This end plate keeps pieces from sliding off the shafts of a construction toy, and each toy takes six, or 120,000 a year. The main shaft is a cross of two arms, each 14 mm wide and 3 mm thick; on the robot's shoulders a single flat tab of 14 x 3 mm passes through instead. A small rubber band in notches of the shaft lies against the plate's outer face. On its inner face the plate meets either a soft foam wheel, whose openings begin 16 mm from the axis and should stay uncovered, or a board with a 19.4 mm bearing hole that the plate must not enter. It has to hold when the 150 g toy is lifted by that shaft, a pull of 1.5 N. A child fits and removes it by hand.

One plate has to suit wheel ends and shoulders alike, so the hole is a cross, 14.2 mm over its arms and 3.2 mm wide. It slides over the crossed shaft, and the single tab fits through either arm of the same hole.

The outline is an octagon, 22 mm across flats, with corners rounded to 3 mm. Over the bearing hole its flats overlap by 1.3 mm, so it can't be pulled in. Against a wheel its corners reach 11.7 mm from the axis and leave the openings free. At least 3.8 mm of board remains between the cross and the plate's edge.

The pull of 1.5 N is small, so 3 mm MDF is ample. At 120,000 a year the plates are worth nesting in the gaps between larger pieces on the laser sheet, and they need no tool of their own.

CAD program (CadQuery, mm):

```python
"""Hub plate."""

import math

import cadquery as cq

THIN = 3
FIT = 0.2  # a slot over each sheet in it, and what a sheet may be over or under its thickness
CROSS = 14
HUB_AF, HUB_CORNER = 22, 3


def axle_hole(fit=FIT):
    return (
        cq.Workplane("XY")
        .rect(CROSS + fit, THIN + fit)
        .extrude(THIN)
        .union(cq.Workplane("XY").rect(THIN + fit, CROSS + fit).extrude(THIN))
    )


hub = (
    cq.Workplane("XY")
    .polygon(8, HUB_AF / math.cos(math.pi / 8))
    .extrude(THIN)
    .edges("|Z")
    .fillet(HUB_CORNER)
    .cut(axle_hole())
)

result = hub
```
